- End wall of a scissor table's base. It ties the two side rails together; the same piece serves front and rear.
- Datum: the wall's middle, at its underside.
- Side rails: angles that butt against it, with outer faces at ±450, 70 mm high. Their 5 mm flat legs lie at the bottom, from 350 to 450.
- Front: pairs of pivot lugs meet it at 357 to 367 and 391 to 401 on each side. Rain collects between them.
- Rear: two service props push on it at ±419, 32 to 47 mm up, with about 1.2 kN each.
- Stands in the open.
- 120 a year, two for each table.

Rails 70 mm high and 900 apart fix the outline: a flat strip of 900 x 70. S355 of 5 mm matches the rails it is welded to. The props push 31 mm from the outer corner, where wall and rail support each other, so no rib is needed.

The strip is laser-cut, and with it two 8 mm weep holes at ±379, midway between the pivot lugs, where water would otherwise stand. They sit 9 mm up, so their lower edge is level with the top of the rail's 5 mm leg. Surface tension in a 3 mm hole can hold back 4 x 0.073 / 0.003 = 97 Pa, or 10 mm of water; in an 8 mm hole it is 37 Pa, or less than 4 mm. A fillet weld along the top of the leg would dam the holes, so the weld inside stops short of them, on front and rear walls alike.

There is also a 22 mm hole, 17 mm off the middle and 46 mm up. The hole pattern is the same on front and rear walls, so one drawing covers both.

CAD program (build123d, mm):

```python
"""Base wall."""

from build123d import *

SIDES = (-1, 1)
BASE_W = 900
BASE_ANGLE = (100, 70, 5)
BASE_WALL_T = 5
BASE_HOLE = (17, 46, 22)
WEEP = (379, 9, 8)  # the weld inside stops short of these holes


def holes(d, places, depth=None):
    with Locations(*places):
        Hole(d / 2, depth)


with BuildPart() as wall:
    Box(BASE_W, BASE_ANGLE[1], BASE_WALL_T, align=(Align.CENTER, Align.MIN, Align.MIN))
    holes(BASE_HOLE[2], [BASE_HOLE[:2]])
    holes(WEEP[2], [(s * WEEP[0], WEEP[1]) for s in SIDES])

result = wall.part
```
